The handwheel shaft of a valve actuator slides between two positions, free and engaged. A spring-loaded pin must hold it in either until an operator lifts the pin with two fingers. Heights are from the shaft's axis.

- Shaft: 20 mm across, with grooves 5.4 mm wide and 14 mm across their floors.
- Housing: a 6 mm bore up to 16 mm, then a 10.2 mm bore.
- Guide, screwed in from above: 6.1 mm bore, from 35 to 52 mm, with an O-ring at 49 mm that must always seal on the pin.
- Spring: 7.8 mm inside, 9.8 mm outside, 8 mm long when solid. It sits under the guide and should be 16 mm long when the pin is down.
- Button: M4 thread, 6 mm high, fitted last with its top at 67 mm.
- Side load at the tip: 200 N, from the return spring and a 150 N push.
- The chamber floods.
- Quantity: 400 a year.

The pin has to drop, seal, spring back and stop, and one turned piece does all four.

Its 5 mm tip enters the 5.4 mm groove and ends 0.2 mm above the floor. A 9.8 mm collar lands on the housing's step at 16 mm, so the pin never presses on the shaft. The spring pushes on the same collar.

Above the collar a 7.6 mm length centres the spring. It meets the guide after 5 mm of lift, when the tip is 2.2 mm clear of the shaft and the spring still 11 mm long, short of solid.

From there up the pin is 5.94 mm, and the O-ring stays on this plain length through the whole lift. The top ends in a shoulder and an M4 thread, because the guide has to slip over the pin before the button goes on.

200 N bends the tip with a lever of about 2.2 mm: 200 × 2.2 / 12.3 = 36 MPa. Strength is no issue, so 303 stainless is chosen for easy turning and for the wet.

The model, in build123d:

```python
"""Lock pin. Origin: on the hand shaft's axis. The button is screwed down on its shoulder."""

from build123d import *

HAND_FACE = 148
LOCK_X, LOCK_BOSS_Z, LOCK_TIP, LOCK_TOP, BUTTON_H = 205, 45, 7.2, 67, 6
BUTTON_THREAD = 4
LOCK_SEAT, LOCK_COLLAR, LOCK_GUIDE_L, LIFT = 16, 3, 10, 5
ACROSS = {"X": Plane.YZ, "Y": Plane.ZX, "Z": Plane.XY}  # places across an axis are (y, z), (z, x), (x, y)
THROUGH = {"X": Plane.XY, "Y": Plane.YZ, "Z": Plane.ZX}  # half sections are (along, radius)


def seat(way, level, at=(0, 0), turn=0):
    """A place on the face that lies at level on an axis and looks that way."""
    return ACROSS[way[1]].location * Location((*at, level), (180 * (way[0] == "-"), 0, turn))


GUIDE_TAP = 12, LOCK_GUIDE_L + 3, [seat("+Z", LOCK_BOSS_Z, (LOCK_X - HAND_FACE, 0))]
LOCK_BORE = (6, LOCK_BOSS_Z - 7, GUIDE_TAP[2])


def outline(points):
    """A closed sketch; a third number rounds that corner."""
    with BuildSketch() as sketch:
        Polygon(*[point[:2] for point in points], align=None)
        for u, v, r in (point for point in points if len(point) == 3):
            fillet(sketch.vertices().sort_by_distance((u, v, 0))[0], r)
    return sketch.sketch


def turned(points, axis="Z", at=(0, 0), mode=Mode.ADD):
    """Revolves a half section of (along, radius) points."""
    centre = ACROSS[axis].from_local_coords(at)
    revolve(Pos(centre) * (THROUGH[axis] * outline(points)), Axis(centre, ACROSS[axis].z_dir), mode=mode)


stop, shoulder, r = LOCK_BOSS_Z - LOCK_GUIDE_L - LIFT, LOCK_TOP - BUTTON_H, LOCK_BORE[0] / 2 - 0.03
with BuildPart() as pin:
    turned([(LOCK_TIP, 0), (LOCK_TIP, 2.1), (LOCK_TIP + 0.4, 2.5), (10.5, 2.5), (11, r), (LOCK_SEAT, r), (LOCK_SEAT, 4.9), (LOCK_SEAT + LOCK_COLLAR, 4.9), (LOCK_SEAT + LOCK_COLLAR, 3.8),
            (stop, 3.8), (stop, r), (shoulder - 1.2, r), (shoulder, r - 0.45), (shoulder, 1.45), (shoulder + 1.5, 1.45), (shoulder + 1.5, BUTTON_THREAD / 2), (LOCK_TOP - 0.5, BUTTON_THREAD / 2), (LOCK_TOP, 1.5), (LOCK_TOP, 0)])

result = pin.part
```
